- Visible cover between the wide base and the slim waist of a hotel robot, 2,000 a year. It is wiped with household cleaner and seen from all sides.
- Heights are from the floor, radii from the robot's axis.
- Lower neighbour: a light ring with outer radius 231 and a shoulder at 277. Its spigot, radius 227, stands 4 mm above the shoulder.
- Upper neighbour: a collar that begins at 460.5, with outer radius 169 and inner radius 166 there.
- Support: a steel plate of radius 160, upper face at 460, with four M4 studs at radius 140, 60 and 120 degrees to each side of the front. Its middle carries brackets and cables and must stay open.
- Two rocker switches, 26 mm across and 30 mm apart, sit inside at the rear, 383 high. Staff reach them through an opening that a soft lid with a 65.8 mm plug closes.

Both ends of this cover are set by its neighbours, and the line between them is mine. I draw a bell whose side slopes at least 13 degrees everywhere, so it leaves the mould upward without added draft. It is ABS with a 3 mm wall, injection moulded in one piece with no upright seam, then painted.

At the top the wall turns into a flange that lies on the steel plate. Four 4.5 mm holes take the studs. The flange stops at radius 132, which keeps the plate's middle open, and its rim stands 3 mm up into the collar to centre it. At the bottom the wall slips over the light ring's spigot with about 0.3 mm of play, so the two outlines stay in line.

The rear opening is 66 mm across. The two switches together span 56 mm, so 5 mm remains on each side. It lies across the mould's draw, and a slide makes it.

CAD program (FreeCAD, mm):

```python
"""Skirt."""

import math
import FreeCAD as App
import Part
from FreeCAD import Vector

WALL = 3
HEAD_R, HEAD_Z, HEAD_ARC = 204, 680, 340
WAIST_R, WAIST_Z, WAIST_ARC = 162, 503, 130
FLARE, SKIRT_ARC = 24, 950
COLLAR_Z = 460
SKIRT_Z = 277
NECK_BORE = 132
LID_Z = 383
LID_HOLE = 66
MID_R = 160
CLEAR = {3: 3.4, 4: 4.5, 5: 5.5, 6: 6.6, 8: 8.5, 10: 10.5, 12: 12.5}


def polar(r, *azimuths):
    return [(r * math.sin(math.radians(a)), -r * math.cos(math.radians(a))) for a in azimuths]


NECK_SCREWS = polar(140, 60, 120, -120, -60)
FAR = 300


def skin_arcs():
    """Each arc of the skin from the bottom up: centre (r, z), radius (negative where hollow) and the sine of its slope at its upper end."""
    c, s = math.cos(math.radians(FLARE)), math.sin(math.radians(FLARE))
    across, rise = HEAD_ARC - HEAD_R + WAIST_R, HEAD_Z - WAIST_Z
    chin = (across**2 + rise**2 - HEAD_ARC**2) / (2 * (HEAD_ARC - across))
    both = WAIST_ARC + SKIRT_ARC
    return [(WAIST_R + WAIST_ARC - both * c, WAIST_Z - both * s, SKIRT_ARC, s), (WAIST_R + WAIST_ARC, WAIST_Z, -WAIST_ARC, 0),
            (WAIST_R + chin, WAIST_Z, -chin, -rise / (HEAD_ARC + chin)), (HEAD_R - HEAD_ARC, HEAD_Z, HEAD_ARC, 1)]


def skin_r(z, inset=0):
    for r0, z0, radius, sine in skin_arcs():
        if z <= z0 + (radius - inset) * sine:
            return r0 + math.copysign(math.sqrt((radius - inset) ** 2 - (z - z0) ** 2), radius)


def skin_line(low, high, inset=0):
    """Draws the skin between two heights, and gives its edges and its ends."""
    turns = [z0 + (radius - inset) * sine for _, z0, radius, sine in skin_arcs()]
    stations = [low, *[z for z in turns if low < z < high], high]
    edges = []
    for a, b in zip(stations, stations[1:]):
        edges.append(Part.Arc(*[Vector(skin_r(z, inset), 0, z) for z in (a, (a + b) / 2, b)]).toShape())
    return edges, Vector(skin_r(low, inset), 0, low), Vector(skin_r(high, inset), 0, high)


def bores(d, points, z=0, reach=FAR):
    """Upright round holes, reaching both ways from a height."""
    return [Part.makeCylinder(d / 2, 2 * reach, Vector(x, y, z - reach)) for x, y in points]


def lid_hole():
    return Part.makeCylinder(LID_HOLE / 2, FAR, Vector(0, 0, LID_Z), Vector(0, 1, 0))


spigot = skin_r(COLLAR_Z + WALL, WALL) - 0.3
outside, foot, top = skin_line(SKIRT_Z, COLLAR_Z)
inside, heel, corner = skin_line(SKIRT_Z, COLLAR_Z - WALL, WALL)
collar = Part.makePolygon([
    top, Vector(spigot + 1, 0, COLLAR_Z), Vector(spigot, 0, COLLAR_Z + WALL),
    Vector(NECK_BORE, 0, COLLAR_Z + WALL), Vector(NECK_BORE, 0, COLLAR_Z),
    Vector(MID_R + 2, 0, COLLAR_Z), Vector(MID_R + 3, 0, COLLAR_Z - WALL), corner])
profile = Part.Face(Part.Wire(outside + collar.Edges + inside[::-1] + [Part.makeLine(heel, foot)]))

skirt = profile.revolve(Vector(0, 0, 0), Vector(0, 0, 1), 360)
skirt = skirt.cut(bores(CLEAR[4], NECK_SCREWS, COLLAR_Z))
skirt = skirt.cut(lid_hole())

result = skirt
Part.show(result)
```
